- Two of these hold the drive servos of a tracked robot, one a side; 4 a year.
- Datum: deck level, middle of the mount, x rearward, y outward.
- Servo: case 40.4 x 20, lying on its side, with its long side along x and its middle 59.25 above the deck. Its ears, 54.5 long, bear on the outer face; 2.9 mm screws on 49.5 x 10. The case reaches 26.7 inward from there.
- Track: pulls with up to 13.5 N, 20 outside the ears' face, and may pull straight down.
- Deck: two 2.9 mm screws from below at x ±20, in slots, reaching some 12 into the part. Six ridges across x, at 1.5 pitch, 7 wide and 0.6 high, are centred at x 0. The mount must set anywhere from one ridge forward to six back.
- Room: inward, 6.5 to the controller's case at the front end and to the switch box at the rear end when the mount is set back, and 7.7 to a battery between them; 14.5 outward to the track.

A plain U-shaped block does this: 56 mm long, 12 mm thick and 69.25 mm high, in PLA. It prints lying flat, so the layers lie along the track's pull.

The servo drops into a pocket 41 mm wide that is open at the top. The arms beside it are 7.5 mm wide and take the ear screws in 2.4 mm pilots.

A downward pull tips the block about its outer lower edge, 6 mm from the screws: 13.5 x 20 / (2 x 6) = 22.5 N a screw. The pilots are 15 mm deep, so the screws bite along their full reach.

Under the foot are 18 grooves, 0.1 mm larger than the ridges all round. That is six more than the ridges at each end, so the block reaches every setting whichever way round it stands. The ridges carry the pull along the deck; the screws only clamp.

The model, in CadQuery:

```python
"""Drive mount."""

import math
import cadquery as cq

SCREW_PILOT = 2.4
LONG_PILOT_DEPTH = 15
FIT = 0.2  # room round a part that lies in a printed seat
LEAD_IN = 0.4
PITCH = 10.3
LINK_T = 4
TEETH = 18
PITCH_R = PITCH / 2 / math.sin(math.pi / TEETH)
AXLE_Z = LINK_T / 2 + PITCH_R
DRIVE_Z = AXLE_Z + 62.5
STUB_AF = 5.5
SERVO_W = 20
EAR_PITCH_X = 49.5
EAR_PITCH_Y = 10
POCKET_L = 41
EAR_HOLES = [(i * EAR_PITCH_X / 2, j * EAR_PITCH_Y / 2) for i in (-1, 1) for j in (-1, 1)]
BASE_T = 6
BASE_Z = AXLE_Z - STUB_AF / 2
DECK_Z = BASE_Z + BASE_T
MOUNT_L = 56
MOUNT_T = 12
MOUNT_AXIS = DRIVE_Z - DECK_Z
MOUNT_SCREWS = [(-20, 0), (20, 0)]
RACK_PITCH, RACK_W, RACK_H, RACK_GAP, RACK_TEETH = 1.5, 7, 0.6, 0.1, 6  # ridges on the deck take the track's pull
TEETH_BACK = 6


def rack(teeth, gap):
    """Ridges across x with hipped ends, which stand on z = 0."""
    ridge = (
        cq.Workplane("XY")
        .rect(RACK_PITCH + 2 * gap - 0.1, RACK_W + 2 * gap)
        .extrude(RACK_H + gap, taper=45)
    )
    ridges = cq.Workplane("XY")
    for i in range(teeth):
        ridges = ridges.union(ridge.translate(((i - (teeth - 1) / 2) * RACK_PITCH, 0, 0)))
    return ridges


top = MOUNT_AXIS + SERVO_W / 2
pocket = (
    cq.Workplane("XY", origin=(0, 0, MOUNT_AXIS - SERVO_W / 2 - FIT))
    .box(POCKET_L, MOUNT_T, SERVO_W + FIT, centered=(True, True, False))
)
ear_pilots = (
    cq.Workplane("XZ", origin=(0, 0, MOUNT_AXIS))
    .pushPoints(EAR_HOLES)
    .circle(SCREW_PILOT / 2)
    .extrude(MOUNT_T / 2, both=True)
)
mount_pilots = (
    cq.Workplane("XY")
    .pushPoints(MOUNT_SCREWS)
    .circle(SCREW_PILOT / 2)
    .extrude(LONG_PILOT_DEPTH)
)
mount = (
    cq.Workplane("XY")
    .box(MOUNT_L, MOUNT_T, top, centered=(True, True, False))
    .cut(pocket)
    .edges("|Y")
    .edges(">Z")
    .chamfer(LEAD_IN)
    .cut(ear_pilots)
    .cut(mount_pilots)
    .cut(rack(RACK_TEETH + 2 * TEETH_BACK, RACK_GAP))
)

result = mount
```
